We need the cross member that joins the two rear wheels of a stand-on floor machine and carries the rider's platform. It spans the frame's side rails, whose inner faces are 264 mm either side of the centre, on the wheels' axis; a 24.8 mm round spigot from each stub axle reaches 40 mm into its ends. The wheels' middles are 318 mm from the centre. The platform lies on top, with its underside at most 20 mm above the axis so that the step stays low. Allow for a 1,200 N rider at the centre and 880 N a wheel from the machine through the rails' outer faces, 268 mm out, all doubled for bumps. 400 a year, indoors, painted.

A round tube takes the spigots directly and needs only two saw cuts, 528 mm apart. I choose 35 × 5 mm in S235: the 25 mm bore leaves 0.2 mm on the spigots' diameter for assembly, and the top lies 17.5 mm above the axis, inside the 20 mm allowed.

The rider gives 600 N × 318 mm = 191 Nm at the centre, and the machine 880 N × 50 mm = 44 Nm. On a section modulus of 3,110 mm³ the sum makes 76 MPa, or 151 MPa when doubled, against a yield of 235 MPa. That leaves out any help from the platform welded along it. The ends stay square, to butt against the rails for welding.

The part in CadQuery (millimetres):

```python
"""Axle tube, drawn on end: z runs along the wheels' axis, from the machine's centre."""

import cadquery as cq

RAIL_X = 268  # outer face of the frame
PLATE = 4
RAIL_IN = RAIL_X - PLATE
AXLE_TUBE = (35, 5)

result = (
    cq.Workplane("XY")
    .workplane(offset=-RAIL_IN)
    .circle(AXLE_TUBE[0] / 2)
    .circle(AXLE_TUBE[0] / 2 - AXLE_TUBE[1])
    .extrude(2 * RAIL_IN)
)
```
